A small DC motor turns the lead screw of a pipette through one pair of gears, and this is the driving one. Its mate is an acetal wheel of 54 teeth, module 0.4, 20° pressure angle and profile shift -0.3, on an axis 13.2 mm away; the reduction is 4.5:1. Measured along the shaft from the start of the wheel's teeth, those teeth run from 0 to 3 mm, and a plain flange of 11.1 mm radius lies just behind 0. The motor's shaft is 1.5 mm across with a flat 0.5 mm from its axis, and ends at 4.2 mm. Torque is 2.9 N mm in steady work and 7 N mm at stall, in both directions. It should run quietly in the hand. 5,000 a year are needed.

The ratio calls for 12 teeth. With no profile shift, a 20° gear of fewer than 17 teeth is undercut at the root; 12 teeth need a shift of about 0.298, so this one has +0.3, which also matches the wheel's -0.3 and keeps the centres at 13.2 mm.

The load is light: 7 N mm at a pitch radius of 2.4 mm is 2.9 N on a tooth. Injection-moulded PA6 carries that and runs quietly against acetal.

The gear is 5.84 mm over its teeth and 3.6 mm long. It starts 0.6 mm clear of the wheel's flange, which its teeth would otherwise overlap, and ends level with the shaft. That leaves 2.4 mm in mesh. Each tooth is thinned by 0.04 mm for backlash.

The bore is 1.54 mm with a matching flat, so adhesive only has to hold it along the shaft while the flat takes the torque. At least 1.2 mm of material stands between bore and tooth root.

The model, in FreeCAD:

```python
"""Pinion. z = 0 is its end next to the wheel's flange, 0.6 mm past the start of the wheel's teeth."""

import math
import FreeCAD as App
import Part
from FreeCAD import Vector

MODULE = 0.4
PINION_TEETH = 12
SHIFT = 0.3
BACKLASH = 0.04
SHAFT_D = 1.5
SHAFT_FLAT = 0.5
PINION_L = 3.6


def polar(r, degrees):
    angle = math.radians(degrees)
    return Vector(r * math.cos(angle), r * math.sin(angle), 0)


def gear(teeth, shift):
    """An involute outline, with a tooth on +x."""
    pitch, pressure = MODULE * teeth / 2, math.radians(20)
    base, root, tip = pitch * math.cos(pressure), pitch + (shift - 1.25) * MODULE, pitch + (shift + 1) * MODULE

    def involute(r):
        a = math.acos(min(base / r, 1))
        return math.tan(a) - a

    def half(r):
        return math.degrees((MODULE * (math.pi / 2 + 2 * shift * math.tan(pressure)) - BACKLASH) / (2 * pitch) + involute(pitch) - involute(r))

    flank = [root + (tip - root) * k / 4 for k in range(5)]
    edges = []
    for turn in (360 * k / teeth for k in range(teeth)):
        rising, falling = ([polar(r, turn + way * half(r)) for r in flank] for way in (-1, 1))
        following = polar(root, turn + 360 / teeth - half(root))
        for points in (rising, falling):
            curve = Part.BSplineCurve()
            curve.interpolate(points)
            edges.append(curve.toShape())
            if points is rising:
                edges.append(Part.Arc(rising[-1], polar(tip, turn), falling[-1]).toShape())
        edges.append(Part.Arc(falling[0], polar(root, turn + 180 / teeth), following).toShape())
    return Part.Face(Part.Wire(edges))


def flatted(d, z0, z1):
    """The motor's shaft with its flat, or a seat for it."""
    shaft = Part.makeCylinder(d / 2, z1 - z0, Vector(0, 0, z0))
    return shaft.common(Part.makeBox(d + SHAFT_FLAT, 2 * d, z1 - z0, Vector(-d, -d, z0)))


pinion = gear(PINION_TEETH, SHIFT).extrude(Vector(0, 0, PINION_L))
result = pinion.cut(flatted(SHAFT_D + 0.04, 0, 4))
Part.show(result)
```
